Model builders need a round horn that lets a pushrod be hooked on in any of eight directions, 45° apart, at a radius under 8 mm. It goes on a servo shaft with a 25-tooth spline, 5.9 mm over the teeth and 3.8 mm long, and is held by an M3 × 6 screw with a 4.8 mm head. The case's top lies level with the spline's foot and must not be touched. Links alternate between pins for 1.5 mm holes and ball studs for 2.5 mm holes. The servo stalls at 1.27 N·m. Users fit it by hand and change it often. One goes with each of 50,000 servos a year.

A core pin can form the fine spline directly, so the horn is moulded in PA6-GF30. The socket is 0.03 mm tight, which a thumb can push on.

The socket is 3.2 mm deep against 3.8 mm of spline, so the hub stops 0.6 mm above the case. A web of 1.4 mm is left under the screw's head, and the M3 × 6 then reaches 4.6 mm into the shaft.

The disc is 20.5 mm across and 2.3 mm thick, with all eight holes on a 7.4 mm radius. A stall pulls there with 1.27 N·m / 7.4 mm = 172 N, so a 1.5 mm hole sees 172 / (1.5 × 2.3) = 50 MPa. Outside the 2.5 mm holes 1.6 mm of rim remains. The hub is 8.8 mm across at its mouth and widens toward the plate, for draft.

CAD program (CadQuery, mm):

```python
"""Disc horn."""

from math import cos, pi, radians, sin, tan
import cadquery as cq

DRAFT = 0.5
EDGE = 0.1  # how far the flare at the socket's mouth runs past the teeth, inside and out
SPLINE_TEETH = 25
SPLINE_D = 5.9
SPLINE_ROOT_D = 5.3
DISC_HORN = (2.3, 8.8, 4.6)
HORN_SOCKET_DEPTH = 3.2
HORN_GRIP = 0.03  # a thumb's push onto the spline
HORN_SCREW_HOLE = 3.2
HORN_EDGE = 0.3
LINK_HOLE_D = 1.5
BALL_HOLE_D = 2.5
DISC_D = 20.5
DISC_HOLE_RADIUS = 7.4


def polar(radius, angle):
    return radius * cos(angle), radius * sin(angle)


def spline_outline(grip=0):
    """The 25 serrations of the output shaft and of the horns."""
    pitch = 2 * pi / SPLINE_TEETH
    corners = [(SPLINE_ROOT_D, -0.42), (SPLINE_D, -0.1), (SPLINE_D, 0.1), (SPLINE_ROOT_D, 0.42)]
    return [polar((d - grip) / 2, (k + part) * pitch) for k in range(SPLINE_TEETH) for d, part in corners]


def make_disc_horn():
    """A horn as it lies, hub up: a plate with link holes, and a hub with the spline's socket."""
    thick, hub_d, height = DISC_HORN
    rise = height - thick
    foot_radius = hub_d / 2 + rise * tan(radians(2 * DRAFT))

    plate = cq.Workplane("XY").circle(DISC_D / 2).extrude(thick).faces(">Z").edges().fillet(HORN_EDGE)
    hub = cq.Workplane("XY", origin=(0, 0, thick)).circle(foot_radius).extrude(rise, taper=2 * DRAFT)
    piece = plate.union(hub)
    piece = piece.faces("%CONE").edges("<Z").fillet(HORN_EDGE)
    piece = piece.faces(">Z").edges().fillet(HORN_EDGE)

    socket = (
        cq.Workplane("XY", origin=(0, 0, height - HORN_SOCKET_DEPTH))
        .polyline(spline_outline(HORN_GRIP))
        .close()
        .extrude(HORN_SOCKET_DEPTH)
    )
    flare_depth = 2 * EDGE + HORN_EDGE
    flare = cq.Solid.makeCone(
        SPLINE_ROOT_D / 2 - EDGE,
        SPLINE_D / 2 + EDGE,
        flare_depth,
        pnt=cq.Vector(0, 0, height - flare_depth),
    )
    piece = piece.cut(socket).cut(cq.Workplane(obj=flare))

    return (
        piece.faces("<Z")
        .workplane(origin=(0, 0, 0))
        .hole(HORN_SCREW_HOLE)
        .polarArray(DISC_HOLE_RADIUS, 45, 360, 4)
        .hole(LINK_HOLE_D)
        .polarArray(DISC_HOLE_RADIUS, 0, 360, 4)
        .hole(BALL_HOLE_D)
    )


result = make_disc_horn()
```
